The hips of a service robot are two painted ABS shells with 4 mm walls, a front and a back, bonded edge to edge in the plane y = 0. The butt joint alone is too narrow, so each side needs a backing piece inside: 400 a year.

With heights from the floor, the outside of the seam runs through x = 170 mm at z = 625, 169 at 695, 164 at 755, 157 at 805, 147 at 855, 125 at 895, 106 at 935, 102 at 975 and 108 at 1,030. Flat rings are bonded across the inside below z = 608 and above z = 1,040. The shells hang from the upper ring and carry only themselves, but guests knock and lean against them.

What the seam lacks is bonding width, so the piece is a strip that follows the inside of the wall and reaches 5 mm past the joint on each side. It is routed from 10 mm ABS sheet, so the sheet's thickness gives the width across the seam. It must not be laser-cut: ABS this thick melts and chars, and gives off hydrogen cyanide. ABS bonds to the shells with the same adhesive and expands with them.

The curve lies in one plane, so a flat cut makes it without bending or a mould. The outer edge stays 0.16 mm off the wall at the strip's two faces to leave room for the adhesive. The shells lean in from the joint by 2 degrees, so at the joint itself the adhesive has some 0.3 to 0.4 mm to fill. The strip is 8 mm deep, measured inward from the wall.

It runs from about z = 612 to 1,036, which keeps 4 mm clear of both rings. Over some 430 mm of curve, each shell gets about 5 x 430 = 2,150 mm² of bond, beside the butt joint's own 4 mm.

CAD program (OpenSCAD, mm):

```openscad
// Hip strip.

$fn = 96;

BODY_WALL = 4;
BOND = 0.08;  // a bond line, and what each half stands back from the parting
DRAFT = 2;  // the halves lean in from the parting
DRAFT_RUN = 25;
STRIP_T = 10;
STRIP_W = 8;
HIP_ROWS = [  // z, half width, depth in front, depth behind, exponent
    [485, 159, 121, 101, 3], [532, 161, 122, 102, 3], [570, 165, 126, 108, 3], [625, 170, 132, 118, 3], [695, 174, 136, 122, 3],
    [755, 169, 132, 124, 2.9], [805, 165, 130, 124, 2.8], [855, 153, 126, 118, 2.7], [895, 130, 120, 111, 2.5], [935, 111, 111, 107, 2.3],
    [975, 107, 104, 108, 2.3], [1030, 108, 101, 109, 2.3], [1090, 108, 101, 109, 2.3]
];
THIGH_GROOVE = [[485, 25, 55], [532, 25, 55], [620, 21, 55], [700, 12, 50], [760, 0, 40]];  // z, depth, half width
THIGH_CREASE = [4, 18];  // depth and half width of the crease in which the thighs meet
HIP_PANEL = [[640, 90], [750, 92], [830, 86], [880, 78], [935, 68], [1000, 68], [1040, 76]];  // z, half length of the sunk side panel
PANEL_DEPTH = 5;
HIP_PANEL_Z = 658;
GROIN = [[-24, 713], [0, 703], [24, 713], [44, 738], [66, 764], [102, 791], [144, 810], [180, 818]];  // x, z of the crease
BELLY = [[-55, 894], [0, 904], [55, 894], [88, 872], [115, 836], [140, 790]];  // x, z of the crease at which the belly starts to swell
GROIN_DEPTH = 9;
BELLY_SWELL = 18;
HIP_LOFT = [497, 1085, 7];  // lowest z, highest z, spacing of the points

UPPER_T = 5;
RING_T = 8;
WAIST_PLATE_Z = 1035;
KNEE_RING_Z = 600;
WAIST_RING_Z = WAIST_PLATE_Z + UPPER_T;
SPLINE_STEPS = 8;  // facets between two points of a spline

// A cubic from a to b over a length h, with slopes p and q at its ends.
function hermite(t, h, a, p, b, q) =
    (1 + 2 * t) * pow(1 - t, 2) * a + t * pow(1 - t, 2) * h * p + t * t * (3 - 2 * t) * b + t * t * (t - 1) * h * q;

function slope(rows, j, i) = (rows[j + 1][i] - rows[j][i]) / (rows[j + 1][0] - rows[j][0]);

function mean_slope(a, b) = a * b > 0 ? 2 * a * b / (a + b) : 0;

// The row at s, on smooth curves that pass through the given rows and never overshoot them.
function along(rows, s) =
    let (
        last = len(rows) - 2,
        at = min(max(s, rows[0][0]), rows[last + 1][0]),
        k = min(len([for (row = rows) if (row[0] <= at) 1]) - 1, last),
        h = rows[k + 1][0] - rows[k][0],
        t = (at - rows[k][0]) / h
    )
    [for (i = [1:len(rows[0]) - 1])
        let (
            here = slope(rows, k, i),
            p = mean_slope(slope(rows, max(k - 1, 0), i), here),
            q = mean_slope(slope(rows, min(k + 1, last), i), here)
        )
        hermite(t, h, rows[k][i], p, rows[k + 1][i], q)];

// Runs smoothly from 0 at start to 1 at end.
function ease(value, start, end) =
    let (t = min(max((value - start) / (end - start), 0), 1))
    t * t * (3 - 2 * t);

// The larger of two radii, with a fillet where they meet.
function blend(a, b, size) = max(a, b) + pow(max(size - abs(a - b), 0), 2) / (4 * size);

function reach(c, s, half, depth, n) = pow(pow(abs(c) / half, n) + pow(abs(s) / depth, n), -1 / n);

// The point of a half oval at a turn from 0 (the +x edge) to 180.
function oval(turn, half, depth, n) =
    let (c = half * cos(turn), s = depth * sin(turn))
    [c, s] * reach(c, s, half, depth, n);

// The front of the hips.
function hip_skin(z, turn) =
    let (
        row = along(HIP_ROWS, z),
        o = oval(turn, row[0], row[1], row[3]),
        ax = abs(o[0]),
        thigh = along(THIGH_GROOVE, z),
        groove = thigh[0] * ease(ax, thigh[1], 0),
        groin = along(GROIN, ax)[0],
        belly = along(BELLY, ax)[0],
        crease = THIGH_CREASE[0] * max(1 - ax / THIGH_CREASE[1], 0),
        d = o[1] - (groove + crease) * ease(z, groin + 30, groin - 30),
        // groin crease and belly
        sink = GROIN_DEPTH * pow(max(1 - (norm([z - groin, 8]) - 8) / 55, 0), 2) * ease(ax, 215, 90),
        swell = BELLY_SWELL * (1 - pow(min(max(1 - blend(belly - z, 0, 6) / 50, 0), 1), 2))
            * ease(z, groin - 10, groin + 110) * ease(ax, 150, 50) * ease(d, 10, 80),
        v = [o[0], d] * (1 + (swell - sink) / norm([o[0], d])),
        // sunk side panel
        edge = along(HIP_PANEL, z)[0],
        panel = PANEL_DEPTH * ease(v[1], edge + 8, edge - 8) * ease(z, HIP_PANEL_Z - 8, HIP_PANEL_Z + 8)
            * ease(abs(v[0]), 40, 70) * ease(z, 1030, 990)
    )
    [v[0] - sign(v[0]) * panel, -v[1], z];

// Points of one section near its +x edge, with the draft of the forming tool.
function section_points(s, turns) =
    let (
        run = hip_skin(s + 0.01, 0) - hip_skin(s - 0.01, 0),
        out = [run[2], 0, -run[0]] / norm([run[2], run[0]])
    )
    [for (turn = turns)
        let (
            p = hip_skin(s, turn),
            lean = tan(DRAFT) * DRAFT_RUN * (1 - exp(-abs(p[1]) / DRAFT_RUN)) * pow(cos(turn), 2)
        )
        p - lean * out];

// The unit normal of the skin between its neighbours a, b across and c, d along.
function inward(a, b, c, d) =
    let (n = cross(b - a, d - c))
    n / norm(n);

function sum(v) = v * [for (x = v) 1];

// Length of a run of points.
function run_length(points) = sum([for (k = [1:len(points) - 1]) norm(points[k] - points[k - 1])]);

// Sections evenly spaced over the surface
start = HIP_LOFT[0];
end = HIP_LOFT[1];
step = HIP_LOFT[2];
fine = [for (k = [0:400]) start + (end - start) * k / 400];
guides = [for (z = fine) [for (t = [0, 0.8 * 180 / PI, 90, 180]) hip_skin(z, t)]];
rises = [for (i = [0:399]) max([for (j = [0:3]) norm(guides[i + 1][j] - guides[i][j])])];
table = [for (i = 0, s = 0; i <= 400; s = s + (i < 400 ? rises[i] : 0), i = i + 1) [s, fine[i]]];
count = round(table[400][0] / step);
levels = [for (k = [0:count]) along(table, table[400][0] * k / count)[0]];
girth = max([for (z = levels) run_length([for (k = [0:20]) hip_skin(z, k * 9)])]);
last = 2 * round(girth / step / 2);
grid = [for (z = levels) section_points(z, [for (k = [0:5]) k * 180 / last])];

// The row i of the grid, moved depth under the skin, as y, x, z with rising y. Its end lies at y = 0.
function under(i, depth) =
    [for (k = [4:-1:0])
        let (
            n = inward(grid[i][max(k - 1, 0)], grid[i][k + 1], grid[max(i - 1, 0)][k], grid[min(i + 1, count)][k]),
            p = grid[i][k] + n * depth
        )
        [k == 0 ? 0 : p[1], p[0], p[2]]];

// The slope at the first of four points of a spline.
function end_tangent(p0, p1, p2, p3) =
    let (
        a = norm(p1 - p0),
        b = norm(p2 - p1),
        c = norm(p3 - p2),
        u = (p1 - p0) / a,
        v = (p2 - p1) / b,
        w = (p3 - p2) / c,
        uv = (v - u) / (a + b),
        vw = (w - v) / (b + c)
    )
    u - a * uv + a * (a + b) * (vw - uv) / (a + b + c);

// The slopes at the points p, h apart, that keep the curvature continuous.
function tangents(p, h, final, r, g = 0, i = 0) =
    i == len(h) - 1 ? [r - g * final, final] :
    let (
        a = h[i + 1],
        b = h[i],
        den = 2 * (a + b) - a * g,
        pull = 3 * (a / b * (p[i + 1] - p[i]) + b / a * (p[i + 2] - p[i + 1])),
        rest = tangents(p, h, final, (pull - a * r) / den, b / den, i + 1)
    )
    concat([r - g * rest[0]], rest);

// A smooth curve through the points p.
function spline(p) =
    let (
        n = len(p) - 1,
        h = [for (i = [0:n - 1]) norm(p[i + 1] - p[i])],
        m = tangents(p, h, -end_tangent(p[n], p[n - 1], p[n - 2], p[n - 3]), end_tangent(p[0], p[1], p[2], p[3]))
    )
    concat(
        [for (i = [0:n - 1], k = [0:SPLINE_STEPS - 1]) hermite(k / SPLINE_STEPS, h[i], p[i], m[i], p[i + 1], m[i + 1])],
        [p[n]]
    );

function reversed(v) = [for (i = [len(v) - 1:-1:0]) v[i]];

function within(z) = KNEE_RING_Z + RING_T + 4 < z && z < WAIST_RING_Z - 4;

line = [for (i = [0:count]) along(under(i, BODY_WALL + 2 * BOND), -STRIP_T / 2)];
kept = [for (i = [3:count - 3]) if (within(line[i][1])) i];
outer = [for (i = kept) line[i]];
inner = [for (i = kept)
    let (v = line[i + 3] - line[i - 3])
    line[i] + [-v[1], v[0]] / norm(v) * STRIP_W];
top = len(inner) - 1;
inner_knots = concat([for (i = [0:2:top - 2]) inner[i]], [inner[top]]);

module strip() {
    rotate([90, 0, 0])
        linear_extrude(height = STRIP_T, center = true)
            polygon(concat(spline(outer), reversed(spline(inner_knots))));
}

strip();
```
